- Guides the top of a sewing machine's needle bar.
- Heights are measured down from the top face of the iron arm.
- Arm: a 12 mm bore through a 14 mm wall, with an open chamber below it.
- Needle bar: 8 mm, hardened and ground. Its upper end moves between 5.5 and 46.5 mm down, 2,800 times a minute.
- A second guide for the same bar begins 166 mm down.
- A wick oiler, 8.44 mm across, presses 3 mm deep into the top.
- The bar's clamp rises to 93 mm down at its highest.
- Side load: about 40 N, greatest with the bar at its lowest.
- Yearly need: 200.

The bar's end drops to 46.5 mm, far below the 14 mm wall, so the bush has to hang into the chamber. At 64 mm long it still holds 17.5 mm of the bar at the lowest point, and stays 29 mm clear of the clamp. There 40 N over 8 x 17.5 mm is 0.3 MPa, light for oiled phosphor bronze.

It is turned from bar, 12.03 outside over its top 15.5 mm for a press fit in the 12 mm bore, and reamed to 8.03. The wall is only 2 mm, so pressing would close the bore just where the arm grips. The top 20 mm is therefore relieved to 8.4, which is longer than the wall. The bar keeps its 0.03 mm of play below it.

The relief also takes the oiler, with 0.04 mm of interference as turned, and about 0.06 mm once the arm has squeezed the bush. Bore and relief are cut in one chucking, so they stay in line. Outer edges have 0.5 mm chamfers for pressing in.

The oiler shuts the top, so the bar works under it as a pump: each stroke sweeps 50 mm² x 41 mm, or 2.1 cm³, with only 2.5 mm left above the bar at its highest. Shut in, that would drive air and oil through the wick's line. A 3 mm vent through one side, 18 mm down, therefore opens into the chamber. The relief runs on past it, so that when the bar covers the vent, the air still reaches it through the 0.2 mm gap round the bar.

Below the top 15.5 mm the outside is 11.9, which drops freely through the arm's bore, so that only the top is pressed. At 12.03 all along, 50 mm of the bush would be forced right through, scoring both and squeezing the reamed bore on the way. The step up to 12.03 is bevelled, to lead it in.

CAD program (build123d, mm):

```python
"""Upper bush. Its bore is relieved where the arm grips it, so that the press fit leaves the bar its play. A vent lets the air over the bar in and out.

Drawn upside down: z = 0 is the arm's top face, and z runs down into the arm."""

from build123d import *

RIGHT = (1, 0, 0)
BACK = (0, 1, 0)
UP = (0, 0, 1)
CUT = Mode.SUBTRACT
BAR_D = 8
BUSH_D = 12
UPPER_BUSH_L, UPPER_BUSH_RELIEF = 64, (8.4, 20)
UPPER_BUSH_GRIP, UPPER_BUSH_BODY = 16, 11.9  # length that is pressed, with 0.5 for its bevel, and outside below it
UPPER_BUSH_VENT = (3, 18)  # across, and how far down


def at(origin, way=UP, x=None):
    """A place whose z axis points the given way."""
    return Location(Plane(origin, x_dir=x or (BACK if abs(way[0]) > 0.9 else RIGHT), z_dir=way))


DRILL_POINT = 0.3  # over the diameter


def outline(points):
    """A closed sketch through (x, y) or (x, y, corner radius)."""
    with BuildSketch() as sketch:
        corners = [point[:2] for point in points]
        area = sum(a[0] * b[1] - b[0] * a[1] for a, b in zip(corners, corners[1:] + corners[:1]))
        Polygon(*(corners if area > 0 else corners[::-1]), align=None)
        for x, y, radius in (point for point in points if len(point) == 3):
            fillet(sketch.vertices().sort_by_distance((x, y, 0))[0], radius)
    return sketch.sketch


def turned(profile, mode=Mode.ADD):
    """Revolves (radius, z) points about z."""
    revolve(Plane.XZ * outline(profile), Axis.Z, mode=mode)


def sleeve(inside, outside, z0, z1, edge=0.4):
    r, big = inside / 2, outside / 2
    turned([(r, z0), (big - edge, z0), (big, z0 + edge), (big, z1 - edge), (big - edge, z1), (r, z1)])


def spun(profile):
    return Solid.revolve(Face(Wire.make_polygon([(r, 0, z) for r, z in profile])), 360, Axis.Z)


def drilled(d, mouth, way, depth):
    """A blind hole that ends in the drill's point."""
    with Locations(at(mouth, way)):
        add(spun([(0, 0), (d / 2, 0), (d / 2, depth), (0, depth + DRILL_POINT * d)]), mode=CUT)


with BuildPart() as bush:
    sleeve(BAR_D + 0.03, UPPER_BUSH_BODY, 0, UPPER_BUSH_L, 0.5)
    sleeve(BAR_D + 0.03, BUSH_D + 0.03, 0, UPPER_BUSH_GRIP, 0.5)  # the arm grips only this
    drilled(UPPER_BUSH_RELIEF[0], (0, 0, 0), UP, UPPER_BUSH_RELIEF[1])
    drilled(UPPER_BUSH_VENT[0], (-BUSH_D / 2, 0, UPPER_BUSH_VENT[1]), RIGHT, BUSH_D / 2)  # the vent, through one side

result = bush.part
```
